Below the left knee of a wearable lifting suit, a metal socket clamps the shank tube. It needs a cover on its front and on the side that rubs the wearer's leg. Sizes are from the knee axis and the middle of the knee.

- Socket front: flat, from 42 to 134 mm below the axis. It reaches 28 mm inboard and 29 mm outboard. From 74 mm down the outboard edge slants in, to 9 mm at 92.
- Socket inboard side: flat, 26 mm deep from front to back.
- Above 42 mm a lip stands 7 mm forward of the socket front.
- Two M3 threads in the front, 54 mm down, 18 mm outboard and 21 mm inboard.
- Two clamp screws with 7 mm heads, 3 mm outboard, 105 and 123 mm down, must stay within reach of a key.
- Loads are knocks and rubbing only. 30 a year.

At 30 a year a mould makes no sense, and the part is a small shell with a return on one side. Sintered PA12, painted, gives that shape directly.

The front is 4 mm thick. That takes a countersunk M3 head with about 2 mm left under it, and stays 3 mm behind the lip above. The front edges are rounded by 1.5 mm so that trousers don't catch.

On the inboard side the cover turns back over the full depth of the socket as a 1.8 mm wall, with 0.2 mm of play. The wearer's leg meets plastic there, not the socket's edge.

Lower down, the front panel ends 2 mm inboard of the middle. That leaves 1.5 mm beside the clamp screws' heads, so the shank can be reset with the cover on.

The model, in CadQuery:

```python
"""Left shank cover."""

import cadquery as cq

ROD_X = -13
CLEARANCE = {2: 2.4, 2.5: 2.9, 3: 3.4, 4: 4.5, 5: 5.5, 6: 6.6, 8: 9}
COUNTERSUNK = 2.24  # ISO 10642: head over thread
KNEE_X = 29
SOCKET_Y = 13
SOCKET_LIP = -42
SOCKET_WAIST = -74
SOCKET_END = -134
CLAMP_X = 3
SHANK_COVER_SCREWS = ((18, -54), (-21, -54))

SOCKET_INNER = ROD_X - 15

SHANK_COVER_T = 4

inner, end = SOCKET_INNER - 2, SOCKET_END - 2
top = SOCKET_LIP - 0.5
corners = [  # x, z, radius
    (inner, top, 0),
    (inner, end, 6),
    (CLAMP_X - 5, end, 4),
    (CLAMP_X - 5, SOCKET_WAIST - 20, 4),
    (CLAMP_X + 8, SOCKET_WAIST - 17, 6),
    (KNEE_X, SOCKET_WAIST, 8),
    (KNEE_X, top, 0),
]

cover = (
    cq.Workplane("XZ", origin=(0, -SOCKET_Y, 0))
    .polyline([(x, z) for x, z, _ in corners])
    .close()
    .extrude(SHANK_COVER_T)
)
for x, z, radius in corners:
    if radius:
        corner = cq.selectors.NearestToPointSelector((x, -SOCKET_Y - SHANK_COVER_T / 2, z))
        cover = cover.edges("|Y").edges(corner).fillet(radius)
cover = cover.faces("<Y").edges().fillet(1.5)

# it turns round the side that faces the wearer
side = (
    cq.Workplane("XY", origin=(inner, -SOCKET_Y - 1, end + 6))
    .box(1.8, 2 * SOCKET_Y + 1, top - (end + 6), centered=False)
    .edges("|X")
    .fillet(1)
)

result = (
    cover.union(side)
    .faces("<Y")
    .workplane(origin=(0, 0, 0))
    .pushPoints(SHANK_COVER_SCREWS)
    .cskHole(CLEARANCE[3], COUNTERSUNK * 3 + 0.06, 90)
)
```
